We need one straight piece that serves as torso side, rocker and foot in a walking toy built from blocks. We use 120,000 a year.

As a rocker it carries two 20 x 20 mm pieces 80 mm apart, one on each wide face: a pivot plate with two studs, 5 mm off its middle both ways on a diagonal, and a block with one. All studs are 7 mm square and 8 mm long, on a 10 mm grid. As a foot it also takes half blocks against its long edges, by single studs at mid-thickness. In the torso one end meets the 20 x 10 mm edge of a half block that offers a stud and a socket, each 5 mm off the middle.

The layer it fills is 10 mm thick and 20 mm wide. Worst load: 20 N at the foot's tip, 60 mm ahead of the block that carries the leg, when a hand holds it against the drive. Children pull it apart by hand, indoors.

Two 20 mm pieces, 80 mm apart, make the beam 100 mm long. Its body is 0.1 mm under the grid each way, so stacks don't bind.

It is ABS, moulded, which holds a stud fit of 0.02 mm. Each of the ten columns has one socket opening up and one opening down, so both wide faces accept a diagonal pair of studs. Sockets are 8.5 mm deep, leaving about 1.5 mm of floor. Walls between sockets are thinned to 1.5 mm, and two round ribs on each side bring the socket back to 7 mm.

Every second cell of the narrow sides has a window into the socket behind it, for studs from the side. One end carries a stud beside its window.

At the foot, 20 N x 60 mm = 1,200 N mm. Three upright walls, one of them windowed, give about 66 mm³, so the stress is near 18 MPa, about half of what ABS bears.

The part in CadQuery (millimetres):

```python
"""Beam."""

import math
import cadquery as cq

CELL = 10  # one socket to a cell
BLOCK = 2 * CELL
BEAM_CELLS = 10
UNDER = 0.1  # bodies stay under the pitch, so that stacks don't bind
WALL = 1.5
EDGE = 0.3
RIB_PITCH = 3  # two round ribs on each wall between sockets
SOCKET = CELL - 2 * WALL
SOCKET_DEPTH = CELL - WALL
WINDOW_DEPTH = WALL + 0.2  # through a side wall, into the socket behind it
TIGHT = 0.02  # interference of studs: blocks and plugs pull apart by hand
STUD = SOCKET + TIGHT
STUD_LENGTH = 8
STUD_HOLLOW = 4.5
STUD_CORNER = 0.6
LEAD_IN = 0.4
DRAFT = 0.5  # studs and sockets share it, and so grip along their whole length
SLOPE = math.tan(math.radians(DRAFT))
Q = CELL / 2  # from a block's middle to a socket's
X, Y, Z = cq.Vector(1, 0, 0), cq.Vector(0, 1, 0), cq.Vector(0, 0, 1)


def stud():
    """The hollow square stud, standing on z = 0."""
    outline = cq.Sketch().rect(STUD, STUD).vertices().fillet(STUD_CORNER)
    return (
        cq.Workplane("XY")
        .placeSketch(outline)
        .extrude(STUD_LENGTH, taper=DRAFT)
        .faces(">Z")
        .edges()
        .chamfer(LEAD_IN)
        .copyWorkplane(cq.Workplane("XY", origin=(0, 0, STUD_LENGTH)))
        .rect(STUD_HOLLOW, STUD_HOLLOW)
        .cutBlind(-STUD_LENGTH, taper=DRAFT)
    )


def socket_room(shared, depth):
    """The room in one socket, its mouth on z = 0. shared: which of its walls (-x, +x, -y, +y) it has in common with a neighbour.
    Those are thinner on this side, and carry two ribs that bring the socket to size."""
    left, right, low, high = (SOCKET / 2 + WALL / 2 * thin for thin in shared)
    axis = (SOCKET + WALL) / 2
    ribs = [(x, s * RIB_PITCH / 2) for x, thin in ((-axis, shared[0]), (axis, shared[1])) if thin for s in (1, -1)]
    ribs += [(s * RIB_PITCH / 2, y) for y, thin in ((-axis, shared[2]), (axis, shared[3])) if thin for s in (1, -1)]
    rib = cq.Solid.makeCone(WALL / 2 + depth * SLOPE, WALL / 2, depth, cq.Vector(0, 0, -depth), Z)
    return (
        cq.Workplane("XY")
        .moveTo((right - left) / 2, (high - low) / 2)
        .rect(left + right, low + high)
        .extrude(-depth, taper=DRAFT)
        .cut(cq.Workplane("XY").pushPoints(ribs).eachpoint(lambda loc: rib.moved(loc)))
    )


def sockets(face, columns, rows, cells, depth):
    """The rooms in those cells of a face that is columns x rows cells large."""
    rooms = []
    for i, j in cells:
        room = socket_room((i > 0, i < columns - 1, j > 0, j < rows - 1), depth)
        place = cq.Location(cq.Vector((i + 0.5 - columns / 2) * CELL, (j + 0.5 - rows / 2) * CELL, 0))
        rooms.append(room.val().moved(face.location * place))
    return cq.Workplane("XY").newObject(rooms)


def side_face(way, reach):
    return cq.Plane(way * reach, Z.cross(way), way)


def wide_sockets(columns):
    """Of a half block or beam: its two rows of cells open up and down by turns."""
    cells = [(i, i % 2) for i in range(columns)]
    return [sockets(cq.Plane(way * Q, X, way), columns, 2, cells, SOCKET_DEPTH) for way in (Z, Z * -1)]


columns = BEAM_CELLS
length = columns * CELL

part = cq.Workplane("XY").box(length - UNDER, BLOCK - UNDER, CELL - UNDER).edges().chamfer(EDGE)
for rooms in wide_sockets(columns):
    part = part.cut(rooms)
for way, reach, count in ((Y, CELL, columns), (Y * -1, CELL, columns), (X, length / 2, 2), (X * -1, length / 2, 2)):
    part = part.cut(sockets(side_face(way, reach), count, 1, [(i, 0) for i in range(1, count, 2)], WINDOW_DEPTH))

stud_plane = cq.Plane((length / 2 - UNDER / 2, -Q, 0), Y, X)
part = part.union(cq.Workplane(obj=stud().val().moved(stud_plane.location)))

result = part
```
